Design the straight part of a robot's forearm. It stands between an elbow fitting and a wrist plug, both 76 mm across outside, and should continue their surface without a step that could catch sleeves.

- The two shoulders that it meets are 252 mm apart.
- From each shoulder a spigot reaches 25 mm inward: 70.96 mm in diameter for the first 3 mm, then 70.56 mm.
- Each spigot has two 3 mm pin holes 12.5 mm from its shoulder, at −30° and 30°.
- Epoxy needs about 0.2 mm between the surfaces.
- The elbow's peak torque bends it with 190 N m.
- A 5 kg load hangs 285 mm beyond the wrist end. This part's bending may lower it by 0.1 mm at most.
- Eight loose wires pass through.
- Yearly need: 500. Indoor use, painted.

The outside must run on flush at 76 mm, so the laps are cut into the bore and the outer surface is left whole. An extruded 6061-T6 tube with a 3 mm wall serves, bored at both ends.

Each lap is 71 mm wide and 25 mm deep, narrowed to 70.6 mm over its last 3 mm. The spigot's thick root centres in the mouth and its tip in the narrow land, and a 0.2 mm ring of epoxy fills the length between.

Boring leaves 2.5 mm of wall. That is the weakest section, where 190 N m gives 190,000 / 10,270 = 18.5 MPa, low for this alloy. Sag is 49 × (537³ − 285³) / (3 × 69,000 × 459,000) = 0.07 mm, against 0.1 allowed.

Two 3 mm pin holes at each end, at ±30°, meet those of the spigots. Being on one side, they also fix which way round the parts are bonded.

CAD program (build123d, mm):

```python
"""Forearm tube."""

from collections import namedtuple
from dataclasses import dataclass
from build123d import *

FOREARM = 400
PITCH = {2: 0.4, 3: 0.5, 4: 0.7, 5: 0.8, 6: 1, 8: 1, 20: 1.5}
COUNTERSINK = {3: 6.8}  # for ISO 10642 heads
LEAD = 0.5  # lead-in chamfer
BOND, LAND = 0.2, 3  # the tubes' laps: a step that holds the epoxy, between two lands that centre them
BAND_WIDTH = 10
BAND_WALL = 1.5
RUN_GAP = 0.8  # between a housing and the next link's lip and band
SOCKET_DEPTH = 2
DOWEL_D = 3
SLIDE_THICK = 2
SPRING_ROOM = 1.5
RING_HEIGHT = 5.5
ROOF = 6
BOARD_THICK = 1.6
BOARD_GAP = 3
HEAD_DEPTH = 8
GASKET_FITTED = 2.1


@dataclass(eq=False)
class JointSize:
    """One size of joint. Its z runs along the axis toward the cap, x toward the side port, from where the two axes cross."""
    name: str
    r: float  # barrel
    out: float  # to the output end
    port: float  # to the side port's face
    port_r: float
    wall: float
    rim: float  # the slanted rim, on the axis
    relief_r: float  # the arched relief on each flank
    relief_top: float
    relief_depth: float
    top: float  # of the cap
    cap_wall: float
    cap_edge: float
    bead: float  # height of the bead round the cap's rim
    bead_out: float
    rib_pitch: float
    ribs: int
    groove: tuple  # width and depth between the ribs
    panel: tuple  # plain field amid the ribs
    pillar: float  # half the square of the cap screws
    screw: int  # thread of gear and coupling
    count: int  # screws of output flange and coupling
    gear_count: int
    screw_lengths: tuple  # gear, output flange, coupling, brake
    spigot_r: float
    throat_r: float
    throat: float
    dowel_r: float
    gear_r: float
    gear_circle: float
    race_r: float
    race_h: float
    spline_r: float
    spline_circle: float
    spline_h: float
    flex_r: float
    flex_h: float
    pilot_r: float
    cord: float
    plate: float
    bulkhead: float
    stator_r: float
    rotor_r: float
    stack: float
    coil: float
    slots: int
    poles: int
    sleeve_r: float
    boss_r: float
    bearing: tuple  # bore radius, outer radius, width
    spring: tuple  # wave washer: inner radius, outer radius, strip, free height, newtons when fitted
    tube_bearing: tuple
    seat_r: float
    seal: tuple  # shaft radius, outer radius, width
    shaft_bore_r: float
    tube_r: float
    tube_wall: float
    tube_press: float  # its radius over that of its seat in the output flange
    brake_r: float
    brake_h: float
    ring_r: float
    cap_pillar: float
    deck_r: float  # brake plate, bracket and board
    deck_flat: float
    bridge: float  # y of the board's row of transistors
    pad: tuple  # the gap pad under it

    def __post_init__(self):
        self.end = RUN_GAP - self.out
        self.coupling = -self.out - BAND_WIDTH
        self.flange_face = self.coupling - SOCKET_DEPTH
        self.front_bearing = -self.out - 0.5 - self.bearing[2]
        self.race = -self.out + self.spline_h
        self.flex = self.race + 1 + self.race_h
        self.adapter = self.flex + self.flex_h
        self.floor = self.adapter + self.plate
        self.well = self.floor + self.bulkhead
        self.stack_start = self.floor + self.plate + 1 + self.coil
        self.stack_end = self.stack_start + self.stack
        self.sleeve = self.stack_end + self.coil + 4
        self.rear_bearing = self.stack_end + 1
        self.spring_seat = self.rear_bearing + self.bearing[2] + SPRING_ROOM
        self.brake = self.sleeve + self.plate - 1
        self.plate_top = self.brake + 3.5
        self.plate_seat = self.sleeve + 2.3
        self.brake_top = self.brake + self.brake_h
        self.motor_ring = self.brake_top + 1
        self.output_ring = self.motor_ring + RING_HEIGHT + 1
        self.roof = self.output_ring + RING_HEIGHT + 1
        self.roof_top = self.roof + ROOF
        self.head_seat = self.roof + 2.8
        self.board = self.roof_top + BOARD_GAP
        self.pillar_top = self.board + BOARD_THICK + self.cap_pillar
        self.skirt_r = self.sleeve_r - 6.5
        self.tube_foot = self.front_bearing - 1
        self.tube_start = self.tube_foot - 8.5
        self.tube_seat_r = self.tube_bearing[0]
        self.tube_bore_r = self.tube_r - self.tube_wall
        self.bush_r = self.tube_bore_r + 1.5
        self.room_r = self.gear_r + 0.5
        self.rebate_r = self.room_r + 1.5
        self.lip_r = self.port_r - BAND_WALL
        self.slide = GASKET_FITTED - self.out
        self.rebate = self.slide + SLIDE_THICK
        self.neck_r = self.stator_r - 2
        self.brake_circle = self.brake_r - 3
        self.cam_flat = self.seat_r - 0.7
        self.brake_flat = self.bearing[0] - 0.9
        self.nose_r = self.bearing[0] - 0.5
        self.head_y = -self.ring_r - 0.5 - HEAD_DEPTH / 2


SMALL = JointSize(
    "Small", r=39, out=44, port=48, port_r=38, wall=3.5, rim=36, relief_r=42, relief_top=-22, relief_depth=0.6,
    top=68, cap_wall=2, cap_edge=3.5, bead=5, bead_out=0.7, rib_pitch=5, ribs=14, groove=(1.8, 0.6), panel=(20, 44), pillar=20,
    screw=3, count=8, gear_count=8, screw_lengths=(25, 20, 8, 16), spigot_r=30, throat_r=23.5, throat=9, dowel_r=26.8,
    gear_r=35, gear_circle=32, race_r=26.5, race_h=13, spline_r=25, spline_circle=22, spline_h=8, flex_r=18, flex_h=2.5, pilot_r=27, cord=1,
    plate=3, bulkhead=7, stator_r=25, rotor_r=15, stack=13, coil=3.5, slots=12, poles=10, sleeve_r=28.5, boss_r=3.5,
    bearing=(7.5, 12, 5), spring=(9.5, 11.5, 0.3, 1.9, 60), tube_bearing=(5, 9.5, 5), seat_r=8.5, seal=(10, 14, 4),
    shaft_bore_r=5.65, tube_r=5.25, tube_wall=1.25, tube_press=0.01,
    brake_r=19, brake_h=12, ring_r=11, cap_pillar=14, deck_r=32.5, deck_flat=28.5, bridge=16, pad=(32, 5))
FORE_PIN_ANGLES = (-30, 30)
FORE_TUBE_R, FORE_TUBE_WALL, FORE_SEAT_R, FORE_LAP = 38, 3, 35.5, 25
ELBOW_REACH = 84
PLUG_SHOULDER = BAND_WIDTH + 6
FORE_TUBE_LENGTH = FOREARM - ELBOW_REACH - SMALL.port - PLUG_SHOULDER
Holes = namedtuple("Holes", "kind d depth places")  # kind: drill, flat (counterbore), sink (for a countersunk screw), tap or ream; each place's z points out of the metal


def spokes(r, count, z, start=0):
    """Places round a barrel, facing outward."""
    return [Rot(0, 0, start + 360 * k / count) * Pos(r, 0, z) * Rot(0, 90, 0) for k in range(count)]


def pin_places(r, z, angles):
    return [spokes(r, 1, z, angle)[0] for angle in angles]


def clearance(thread):
    return {3: 3.4, 4: 4.5, 5: 5.5}[thread]


def half_section(profile):
    """The face to revolve about z. A corner (r, z, c) has a chamfer c, or a radius -c."""
    with BuildSketch() as section:
        with BuildLine():
            Polyline([p[:2] for p in profile], close=True)
        make_face()
        for r, z, size in (p for p in profile if len(p) == 3):
            corner = section.vertices().sort_by_distance((r, z, 0))[0]
            if size > 0:
                chamfer(corner, size)
            else:
                fillet(corner, -size)
    return Plane.XZ * section.face()


def ring(inner, outer, z0, z1):
    return half_section([(inner, z0), (outer, z0), (outer, z1), (inner, z1)])


def hole_section(kind, d, depth):
    """A tapped or reamed hole is drilled deeper than it is finished, and ends in the drill's point."""
    if kind == "flat":
        return ring(0, d / 2, -depth, 0)
    if kind == "sink":
        r, rim_r = clearance(d) / 2, COUNTERSINK[d] / 2
        return half_section([(0, 1), (rim_r + 1, 1), (r, r - rim_r), (r, -depth), (0, -depth)])
    core, more = {"drill": (d, 0), "ream": (d - 0.2, 1), "tap": (d - PITCH.get(d, 0), 2 * PITCH.get(d, 0))}[kind]
    step = [(core / 2, -depth), (core / 2, -depth - more)] if more else []
    return half_section([(0, 0), (d / 2, 0), (d / 2, -depth), *step, (0, -depth - more - 0.3 * core)])


def cut_holes(table):
    """Cuts a table of Holes out of the part that is being built."""
    for kind, d, depth, places in table:
        tool = Solid.revolve(hole_section(kind, d, depth), 360, Axis.Z)
        add([at * tool for at in places], mode=Mode.SUBTRACT)


def pin_holes(r, z, angles, wall, at=Pos()):
    """Seats of a lap's cross pins."""
    return [Holes("ream", DOWEL_D - 0.02, wall + 0.5, [at * p for p in pin_places(r, z, angles)])]


def tube_ends(length):
    """Both ends of a tube, each with its z pointing along it."""
    return Pos(), Pos(0, 0, length) * Rot(180, 0, 0)


def lap_bore(r, mouth_z, floor):
    """The outer part of a lap, from its mouth to its land."""
    step = floor + (LAND if mouth_z > floor else -LAND)
    return [(r, mouth_z, LEAD), (r, step), (r - BOND, step), (r - BOND, floor)]


def forearm_tube_profile():
    bore_r, length = FORE_TUBE_R - FORE_TUBE_WALL, FORE_TUBE_LENGTH
    return [(FORE_TUBE_R, 0, LEAD), (FORE_TUBE_R, length, LEAD), *lap_bore(FORE_SEAT_R, length, length - FORE_LAP), (bore_r, length - FORE_LAP - 1),
            (bore_r, FORE_LAP + 1), *lap_bore(FORE_SEAT_R, 0, FORE_LAP)[::-1]]


FORE_TUBE_HOLES = [holes for end in tube_ends(FORE_TUBE_LENGTH) for holes in pin_holes(FORE_TUBE_R, FORE_LAP / 2, FORE_PIN_ANGLES, FORE_TUBE_WALL, end)]

with BuildPart() as part:
    revolve(half_section(forearm_tube_profile()), Axis.Z)
    cut_holes(FORE_TUBE_HOLES)

result = part.part
```
